- Right wall of an open cassette: guides and carries the rims of 25 wafers, 100 x 0.525.
- Datum: x from the cassette's centre plane, y from its mouth, z from the plate's bottom edge.
- Slots to SEMI E1 (metal), pitch 4.76, middle slot at z 71.6. Wafers offered 5 aside or 0.8 high or low must enter.
- Aluminium base below, x 43.5 to 64, y 0 to 120. At x 55: M4 screws reaching 6.7 in, y 15, 53.98, 110; 4 x 10 dowels standing out 4, y 25, 82.
- Two 6 mm rods at y 62.5 and 108, z 137.2, ending at x 56.5; M3 x 10 screws reach 5 into them.
- Stop strip, 121 long, y 89.2 to 99, seated at x 51.5. Four M3 screws at y 94, z 71.6 ± 19 and ± 52.5, ending at x 61.
- Transfer pins need 4.5 holes at x 58, z 4.34 and 138.86.
- 25 N upward per rod; 150 °C; washed. 300 yearly.

Pitch decides the method: all grooves are sawn in one clamping from the bottom edge, in milled 6061-T6 plate, then anodised.

Groove floors lie at x 51.5, 8 deep and 1.6 wide, the width of the slitting saw. Flanks slope 3 degrees, so a wafer rests on its rim. Toward the mouth the floors run out to x 57 and the teeth thin to 0.8 at their points. A wafer 5 aside still has 1.06 up or down.

The plate is 18 thick, which leaves 5 behind the 13 deep rod sockets for the screws to clamp. A front rib adds 2.5, so the 1.65 high screw heads stay inside the outline.

The back is cut away at y 99, leaving an ear for the rear rod and a foot for the rear base screw. Both are 13 high, just clear of the end grooves. A rebate as deep as the grooves takes the stop strip. Holes of 2.5 above the sockets drain them upside down.

The part in FreeCAD (millimetres):

```python
"""Right side plate; x runs outward from the tooth tips, which lie 43.5 from the cassette's centre plane."""

from math import radians, tan

import FreeCAD as App
import Part
from FreeCAD import Vector

WIDTH, DEPTH, HEIGHT = 128, 120, 149.2
EDGE = 0.3  # chamfer on edges and on the mouths of holes
SLOTS, PITCH = 25, 4.76
SPAN = 103  # between facing groove floors behind the mouth
GROOVE_DEPTH = 8
INNER_X = SPAN / 2 - GROOVE_DEPTH
GROOVE_FLOOR = 1.6  # keeps neighbours apart when they lean
FLANK_SLOPE = tan(radians(3))  # the wafer rests on its rim alone
NOSE_SLOPE, LEAD_SLOPE = tan(radians(5.5)), tan(radians(4))
FUNNEL_LENGTH = 13.5  # the groove floors close in from the mouth
LEAD_LENGTH = FUNNEL_LENGTH + GROOVE_DEPTH * (NOSE_SLOPE - FLANK_SLOPE) / LEAD_SLOPE  # along the tips
THROAT = Vector(GROOVE_DEPTH, FUNNEL_LENGTH, GROOVE_FLOOR / 2)
CEILING = Vector(FLANK_SLOPE, 0, 1)  # normals of planes through the throat
LEAD_IN = Vector(NOSE_SLOPE, LEAD_SLOPE, 1)
BASE_T = 6
BAR_Y = 53.98
PLATE_H = HEIGHT - BASE_T
RIB_X = WIDTH / 2 - INNER_X
RIB_H, RIB_W, RIB_CHAMFER = 2.5, 11, 0.8
OUTER_X = RIB_X - RIB_H
FRONT_W = 7  # flat of the front edge
MOUTH_X = RIB_X - FRONT_W
BEVEL_ANGLE = 30
BEVEL_Y = MOUTH_X * tan(radians(BEVEL_ANGLE))
BACK_Y, EAR_H, BACK_R = 99, 13, 4.5  # the cut-away back leaves an ear and a foot
SLOT_ZS = [PLATE_H / 2 + (i - SLOTS // 2) * PITCH for i in range(SLOTS)]
PIN_HOLE_D, PIN_HOLE_X = 4.5, 58 - INNER_X
PIN_HOLE_DEPTH = 6
PIN_PITCH = 134.52
PIN_ZS = [SLOT_ZS[SLOTS // 2] + s * PIN_PITCH / 2 for s in (-1, 1)]
REBATE_Y, REBATE_W, REBATE_END, REBATE_R = 89, 11.5, 7, 3.5  # takes the stop, as deep as the grooves
STOP_SCREW_Y = 94
STOP_SCREW_ZS = [-52.5, -19, 19, 52.5]  # from the middle of the plate
ROD_YS, ROD_Z = [62.5, 108], PLATE_H - 6
SOCKET_D, SOCKET_DEPTH = 6.2, 13
DRAIN_D = 2.5  # open holes over the rods let rinse water out of the sockets
M3 = 3
M3_CLEAR = 3.4
M3_SINK = 4.2
M4 = 4
M4_CORE = 3.3
EDGE_HOLE_X = 55 - INNER_X  # drains above, base screws and dowels below
BASE_SCREW_YS = [15, BAR_Y, 110]
BASE_THREAD, BASE_DRILL = 9.2, 10.5
DOWEL_YS = [25, 82]
DOWEL_PRESS_D, DOWEL_DEPTH = 3.98, 7


def nose():
    """Plan of the front of the plate, from the rib round to the inner face."""
    return [(RIB_X, RIB_W), (RIB_X, RIB_CHAMFER), (RIB_X - RIB_CHAMFER, 0), (MOUTH_X, 0), (0, BEVEL_Y)]


def prism(outline, height):
    """An outline in XY, extruded upwards."""
    points = [Vector(x, y, 0) for x, y in outline]
    return Part.Face(Part.makePolygon(points + points[:1])).extrude(Vector(0, 0, height))


def rounded_box(length, width, height, corner, radius):
    """A box with its edges along X rounded."""
    box = Part.makeBox(length, width, height, corner)
    edges = [e for e in box.Edges if e.BoundBox.YLength < 0.01 and e.BoundBox.ZLength < 0.01]
    return box.makeFillet(radius, edges)


def groove(ceiling, *floor):
    """The room along a floor, between a ceiling and its mirror image, the shelf."""
    room = prism([(-1, 0), *floor, (-1, floor[-1][1])], PITCH / 2)
    below = Part.makeBox(4 * DEPTH, 4 * DEPTH, DEPTH, Vector(-2 * DEPTH, -2 * DEPTH, -DEPTH))
    below.Placement = App.Placement(THROAT, App.Rotation(Vector(0, 0, 1), ceiling))
    room = room.common(below)
    return room.fuse(room.mirror(Vector(0, 0, 0), Vector(0, 0, 1))).removeSplitter()


def countersunk(radius, sink_radius, depth, point, direction):
    """A hole with a 90 degree countersink at its mouth."""
    hole = Part.makeCylinder(radius, depth, point, direction)
    sink = Part.makeCone(sink_radius, radius, sink_radius - radius, point, direction)
    return hole.fuse(sink)


slot = groove(CEILING, (GROOVE_DEPTH, 0), (GROOVE_DEPTH, DEPTH))
slot = slot.fuse(
    groove(LEAD_IN, (MOUTH_X, 0), (GROOVE_DEPTH, FUNNEL_LENGTH), (GROOVE_DEPTH, LEAD_LENGTH + 1))
).removeSplitter()

plate = prism([*nose(), (0, DEPTH), (OUTER_X, DEPTH), (OUTER_X, RIB_W)], PLATE_H)
plate = plate.makeChamfer(EDGE, [e for e in plate.Edges if e.BoundBox.ZLength < 0.01])
back = rounded_box(RIB_X, DEPTH, PLATE_H - 2 * EAR_H, Vector(0, BACK_Y, EAR_H), BACK_R)
rebate = rounded_box(
    GROOVE_DEPTH, REBATE_W, PLATE_H - 2 * REBATE_END, Vector(0, REBATE_Y, REBATE_END), REBATE_R
)
plate = plate.cut(back).cut(rebate)
plate = plate.cut([slot.translated(Vector(0, 0, z)) for z in SLOT_ZS])

holes = []
# Transfer pin holes
for z in PIN_ZS:
    point = Vector(PIN_HOLE_X, 0, z)
    holes.append(countersunk(PIN_HOLE_D / 2, PIN_HOLE_D / 2 + EDGE, PIN_HOLE_DEPTH, point, Vector(0, 1, 0)))
# Rod sockets, their screw holes and drains
for y in ROD_YS:
    point = Vector(0, y, ROD_Z)
    holes.append(countersunk(SOCKET_D / 2, SOCKET_D / 2 + EDGE, SOCKET_DEPTH, point, Vector(1, 0, 0)))
    holes.append(Part.makeCylinder(M3_CLEAR / 2, RIB_X, point, Vector(1, 0, 0)))
    holes.append(Part.makeCylinder(DRAIN_D / 2, PLATE_H - ROD_Z, Vector(EDGE_HOLE_X, y, ROD_Z)))
# Threads for the stop and the base
for z in STOP_SCREW_ZS:
    point = Vector(OUTER_X, STOP_SCREW_Y, PLATE_H / 2 + z)
    holes.append(countersunk(M3 / 2, M3_SINK / 2, OUTER_X, point, Vector(-1, 0, 0)))
for y in BASE_SCREW_YS:
    point = Vector(EDGE_HOLE_X, y, 0)
    holes.append(countersunk(M4 / 2, M4 / 2 + EDGE, BASE_THREAD, point, Vector(0, 0, 1)))
    holes.append(Part.makeCylinder(M4_CORE / 2, BASE_DRILL, point))
for y in DOWEL_YS:
    point = Vector(EDGE_HOLE_X, y, 0)
    holes.append(
        countersunk(DOWEL_PRESS_D / 2, DOWEL_PRESS_D / 2 + EDGE, DOWEL_DEPTH, point, Vector(0, 0, 1))
    )

result = plate.cut(holes).removeSplitter()
Part.show(result)
```
